Please design the hub of a friction torque limiter. It drives a clamped sprocket from a 25.4 mm shaft with a 6.35 mm square key, and a 5/16-18 set screw bears on the key. Heights count from the rear face.

The first friction ring (127 mm outside, 64.1 mm bore) lies at 19 mm. Above it come a sprocket bush (63.7 mm bore, 6 mm rib reaching in to 29 mm from the axis) and two sliding plates with 63.8 mm bores. Each plate has three lugs 9.85 mm wide at 120 degrees. Two reach in to 28.7 mm from the axis, and the third, opposite the key, to 26.2 mm. The lower plate's underside works from 25 to 41 mm. The upper plate must stay centred and keyed between 34 and 63 mm. A 2 1/4-16 UN nut works above, with its lower end between 47 and 63.4 mm, and needs 7 mm of full thread.

Torque is 290 N m either way, half of it through the lower plate, and the clamp force is 9.5 kN. The chain leaves 140 mm diameter. We make 5,000 a year, under a dusty guard.

The wide flange on a slim barrel would waste most of a bar, so at 5,000 a year I forge it in C45 and turn it. The flange is 127 mm across and 8 mm thick. As a plain cantilever under 9.5 kN it sees about 92 MPa at its root.

A 63.5 mm seat up to 47 mm centres the rings. A groove at its foot, 1 mm wide and 0.5 mm deep, takes the corner's 0.4 mm radius, which so ends at 63.3 mm diameter, and the first ring lies flat on the flange. On a plain seat that radius would reach out to 64.3 mm, past the ring's 64.1 mm bore: where the ring touches the seat, its edge would ride up by as much as 0.4 mm. The seat's three slots are 10 mm wide. Two have floors 28.5 mm from the axis, level with the crests of the 57.15 mm thread, so the upper plate's short lugs ride on the thread above the seat. The slot opposite the keyway is cut to 26 mm and runs on to the end, which keys that plate at any height. Flared mouths guide the lugs in.

The thread runs from 51 to 73 mm, behind a 4 mm relief for the tool. That leaves the nut about 8 mm at its highest place. The keyway goes right through so that it can be broached. The set screw hole is 6 mm from the rear face, over the key.

CAD program (build123d, mm):

```python
"""Hub. The keyway points along +x."""

from math import radians, tan
from build123d import *

OUTER_D = 127
EDGE = 0.3                # broken edges
CHAMFER = 0.8
ROOT_R = 0.4              # turned inside corners
HUB_L = 73
BORE_D = 25.4             # keyed hub 1 in
BORE_CHAMFER = 0.5
KEY_W = 6.35              # ANSI B17.1 keyway for a 1/4 in square key
KEY_TOP = 15.6            # from the axis
BOSS_D = 63.5             # rear boss
BOSS_L = 11
BOSS_FILLET = 0.8
FRICTION_Z = 19           # the flange's friction face
SEAT_D = 63.5             # centres facings, bush and pressure plate
SEAT_TOP = 47
SEAT_LEAD = 0.5           # lead-in of the seat and its slots
GROOVE_D = 62.5           # at the seat's foot: keeps the root radius clear of the first ring
GROOVE_W = 1
THREAD_D = 57.15          # 2 1/4-16 UN
RELIEF_D = 54.8           # thread relief
RELIEF_W = 4
LEAD_W = 2.1              # lead-in of the thread
LEAD_H = LEAD_W * tan(radians(30))
SET_SCREW_D = 7.94        # ASME B18.3, 5/16-18 UNC x 5/8, cup point, over the key
SET_SCREW_Z = 6
SLOTS = 3
SLOT_ANGLE = 180          # of the lock slot, from the keyway
SLOT_W = 10
SLOT_Z = 19.5             # where they end
SLOT_CORNER = 4
SLOT_FLOOR = 28.5         # from the axis: level with the crests
LOCK_FLOOR = 26
SLOT_ANGLES = [SLOT_ANGLE + 360 * k / SLOTS for k in range(SLOTS)]
OUTWARD = (Align.MIN, Align.CENTER)
ON_END = (Align.CENTER, Align.MIN)


def rim(part, d, *heights):
    """The circular edges of that diameter at those heights."""
    return [e for e in part.edges().filter_by(GeomType.CIRCLE)
            if abs(2 * e.radius - d) < 1e-3 and any(abs(e.arc_center.Z - z) < 1e-3 for z in heights)]


def slot(top):
    """Adds a slot's outline, open at that height, to the open sketch."""
    with Locations((0, SLOT_Z)):
        outline = Rectangle(SLOT_W, top - SLOT_Z, align=ON_END)
    fillet(outline.vertices().group_by(Axis.Y)[0], SLOT_CORNER)


with BuildPart() as hub:
    with BuildSketch(Plane.XZ):
        with BuildLine():
            Polyline((BORE_D / 2, 0), (BOSS_D / 2, 0), (BOSS_D / 2, BOSS_L),
                     (OUTER_D / 2, BOSS_L), (OUTER_D / 2, FRICTION_Z),
                     (GROOVE_D / 2, FRICTION_Z), (GROOVE_D / 2, FRICTION_Z + GROOVE_W),
                     (SEAT_D / 2, FRICTION_Z + GROOVE_W), (SEAT_D / 2, SEAT_TOP),
                     (RELIEF_D / 2, SEAT_TOP), (RELIEF_D / 2, SEAT_TOP + RELIEF_W),
                     (THREAD_D / 2, SEAT_TOP + RELIEF_W), (THREAD_D / 2, HUB_L - LEAD_H),
                     (THREAD_D / 2 - LEAD_W, HUB_L), (BORE_D / 2, HUB_L), close=True)
        make_face()
    revolve(axis=Axis.Z)
    chamfer(rim(hub, BORE_D, 0, HUB_L), BORE_CHAMFER)
    chamfer(rim(hub, BOSS_D, 0) + rim(hub, OUTER_D, BOSS_L), CHAMFER)
    chamfer(rim(hub, OUTER_D, FRICTION_Z), EDGE)
    chamfer(rim(hub, SEAT_D, SEAT_TOP), SEAT_LEAD)
    fillet(rim(hub, BOSS_D, BOSS_L), BOSS_FILLET)
    fillet(rim(hub, GROOVE_D, FRICTION_Z), ROOT_R)
    sides = [Plane.YZ.rotated((0, 0, angle)) for angle in SLOT_ANGLES]
    with BuildSketch(*[side.offset(SLOT_FLOOR) for side in sides]):  # drive slots, with flared mouths
        slot(SEAT_TOP)
        with Locations((0, SEAT_TOP)):
            Trapezoid(SLOT_W + 2 * SEAT_LEAD, SEAT_LEAD, 45, rotation=180, align=ON_END)
    extrude(amount=SEAT_D, mode=Mode.SUBTRACT)
    with BuildSketch(sides[0].offset(LOCK_FLOOR)):  # lock slot, on through the thread
        slot(HUB_L)
    extrude(amount=SEAT_D, mode=Mode.SUBTRACT)
    with BuildSketch():  # keyway
        Rectangle(KEY_TOP, KEY_W, align=OUTWARD)
    extrude(amount=HUB_L, mode=Mode.SUBTRACT)
    with BuildSketch(Plane.YZ):  # set screw hole
        with Locations((0, SET_SCREW_Z)):
            Circle(SET_SCREW_D / 2)
    extrude(amount=BOSS_D, mode=Mode.SUBTRACT)

result = hub.part
```
